- Closes the service opening in the back wall of a battery robot's body. With it and the rear nose off, the drive motor comes out. It stands 241 mm above the deck, so its top is leaned forward and its foot comes out first.
- Datum: top of the deck behind the wall, on the centre line.
- Opening: 400 mm wide, from the deck up to 220 mm, open at the bottom.
- M5 nuts in the wall: at x = 0 and ±211, 231 mm up; at x = ±211, 121.5 and 12 mm up.
- The flat of the wall ends 245 mm up.
- Lead-acid batteries inside give off gas when charging, so air must pass high up. The body is open below.
- Dripping water, no jets. Hands and cables touch the edges.
- 50 a year.

Nothing loads this cover, so a flat 1.5 mm steel sheet is enough, laser-cut and powder coated like the wall it lies on.

It measures 444 × 241 mm. That laps the opening by 22 mm at the top and sides, stops 1 mm above the deck, and stays on the flat of the wall. Seven holes of 6.6 mm give the M5 screws room for a welded body's errors. There is none at the bottom middle, where the opening leaves no wall to hold a nut.

Battery gas rises, so the vents sit in the upper half: fifteen slots of 90 × 6 mm, about 80 cm² together. Fresh air comes in from below. With air passing anyway, a gasket would serve no purpose. The cut edges are broken by 0.3 mm for hands and paint.

CAD program (CadQuery, mm):

```python
"""Rear panel. With this and the rear nose off, chain, guard and rail drive come out backward.

Origin in the middle of the face that lies on the wall, 121.5 above the deck; y points up and z outward.
The heights in the constants count from the floor, 460 below the top of the deck.
"""

import cadquery as cq

CLEAR = {3: 3.4, 4: 4.5, 5: 5.5, 6: 6.6, 8: 9, 10: 11, 12: 13}
SKIN = 1.5
EDGE_BREAK = 0.3  # large sheets that hands or cables meet have their cut edges brushed off; holes that take a screw stay square
RAIL_Z = 200
DECK_Z = RAIL_Z + 260
REAR_OPENING, REAR_LAP, REAR_FOOT = (400, 680), 22, DECK_Z + 1  # width and top of the way to the rail drive; its panel
VENT, VENT_PITCH, VENT_Z = (90, 6), (110, 16), 630  # slots that air the batteries: size, pitch, and height of their middle


def rim_screws(width, height, across, up):
    """Screws spaced evenly round a rectangle."""
    return [(width * (i / (across - 1) - 0.5), height * (j / (up - 1) - 0.5))
            for i in range(across) for j in range(up) if i in (0, across - 1) or j in (0, up - 1)]


REAR_PANEL = (REAR_OPENING[0] + 2 * REAR_LAP, REAR_OPENING[1] + REAR_LAP - REAR_FOOT)
REAR_PANEL_Z = REAR_FOOT + REAR_PANEL[1] / 2
REAR_SCREWS = [(x, z) for x, z in rim_screws(REAR_PANEL[0] - REAR_LAP, REAR_PANEL[1] - REAR_LAP, 3, 3) if x or z > 0]

vents = (
    cq.Workplane("XY", origin=(0, VENT_Z - REAR_PANEL_Z, 0))
    .rarray(*VENT_PITCH, 3, 5)
    .slot2D(*VENT)
    .extrude(SKIN)
)

result = (
    cq.Workplane("XY")
    .rect(*REAR_PANEL)
    .extrude(SKIN)
    .edges("|Z")
    .fillet(8)
    .cut(vents)
    .faces("|Z")
    .edges()
    .chamfer(EDGE_BREAK)
    # screw holes come after the edge break and stay square
    .faces(">Z")
    .workplane(origin=(0, 0, SKIN))
    .pushPoints(REAR_SCREWS)
    .hole(CLEAR[6])
)
```
